A short ladder hangs from the edge of a moving simulator deck and never touches the floor. This is its rear side. Datum: the deck's upper edge, y outward, z up.

- Upper fixing: a 3 mm plate, welded on, with its outer face at y = -16 from z = -187 to -8. The deck's 5 mm top and bottom sheets end at y = 0, above and below that plate.
- A cover sheet lies on top at z = 0 and reaches y = 56.
- Two treads, 76 deep and 30 high, are welded to its inner side: tops at z = -335 and -508, centred at y = 166 and 249.
- A person who stands at the end of the lower tread puts 1,500 N on this side alone.
- The platform's actuators move on the inboard side.
- The deck tilts 18°, so nothing may hang below z = -600.
- 20 a year, indoors.

Both treads lie on a slope, so the side is a slanting web of 3 mm S235, laser cut in one piece with its upper fixing edge. It ends at z = -560.

At the top the outline steps round the deck's sheet with 2 mm of room, then follows the fixing plate for 174 mm of weld. From there two nearly parallel edges run down and out to the treads.

The web hangs out from the deck like a bracket, which puts its inboard edge in compression. A bare 3 mm edge could buckle there, so a 25 mm flange is bent along it. It stops 12 short of each end, and it also gives the side that faces the actuators a rounded edge.

Near the lower end of the fixing the web is about 114 across. With 1,500 N some 180 further out, bending gives about 42 MPa before the flange is counted.

The model, in build123d:

```python
"""Rear stringer: the front one, mirrored. The deck's upper edge, the brief's datum, lies at y = 0, z = 980."""

from build123d import *

DECK_1 = 980
SKIN = 5
PANEL = 3
LIP = 22  # top and belly stand this far outside the frame
FRAME_1 = DECK_1 - SKIN
LADDER_0 = 420
LADDER_TOP_OUT = 56
LADDER_OUT = 326
LADDER_IN = 207
LADDER_KNEE = (17, 798)
LADDER_FLANGE = 25
BEND_R = 4
X = Vector(1, 0, 0)
Z = Vector(0, 0, 1)


def outline(points, plane=Plane.XY):
    """A sketch through corners (x, y), or (x, y, radius)."""
    with BuildSketch(plane, mode=Mode.PRIVATE) as sketch:
        corners = [tuple(p[:2]) for p in points]
        turn = sum(a[0] * b[1] - a[1] * b[0] for a, b in zip(corners, corners[1:] + corners[:1]))
        Polygon(*(corners if turn > 0 else corners[::-1]), align=None)
        for x, y, radius in (p for p in points if len(p) == 3):
            corner = sketch.vertices().sort_by_distance((x, y, 0))[0]
            fillet(corner, radius) if radius > 0 else chamfer(corner, -radius)
    return sketch.sketch


def folded(points, plane):
    """The section of a sheet that is bent square at each inner point; the metal lies left of the line."""
    corners, near, far = [Vector(p) for p in points], [], []
    runs = [(b - a).normalized() for a, b in zip(corners, corners[1:])]
    for corner, before, after in zip(corners, runs[:1] + runs, runs + runs[-1:]):
        turn = round(before.cross(after).Z)
        other = corner + Z.cross(before + after if turn else before) * PANEL
        near.append((corner.X, corner.Y, *([BEND_R + PANEL * (turn > 0)] if turn else [])))
        far.append((other.X, other.Y, *([BEND_R + PANEL * (turn < 0)] if turn else [])))
    return outline(near + far[::-1], plane)


LADDER_BACK_Y = PANEL - LIP
STRINGER = [(LADDER_IN, LADDER_0), (LADDER_OUT, LADDER_0, 4), (LADDER_TOP_OUT, DECK_1), (2, DECK_1), (2, FRAME_1 - 3, 2),
            (LADDER_BACK_Y + PANEL, FRAME_1 - 3), (LADDER_BACK_Y + PANEL, LADDER_KNEE[1]), LADDER_KNEE]
STRINGER_EDGE = Vector(0, *LADDER_KNEE) - Vector(0, LADDER_IN, LADDER_0)
FLANGE_SHORT = 12  # the flange ends so far from each end of that edge


def make_front_stringer():
    """Its outer face is x = 0; a flange turns in along the edge that faces the actuators."""
    along = STRINGER_EDGE.normalized()
    with BuildPart() as piece:
        extrude(outline(STRINGER, Plane.YZ), PANEL, dir=X)
        across = Plane(Vector(0, LADDER_IN, LADDER_0) + along * FLANGE_SHORT, X, along)
        reach = BEND_R + PANEL + 2
        extrude(folded([(0, 1), (0, -reach), (LADDER_FLANGE, -reach)], across), STRINGER_EDGE.length - 2 * FLANGE_SHORT, dir=along)
    return piece.part


with BuildPart() as piece:
    mirror(make_front_stringer(), Plane.YZ)

result = piece.part
```
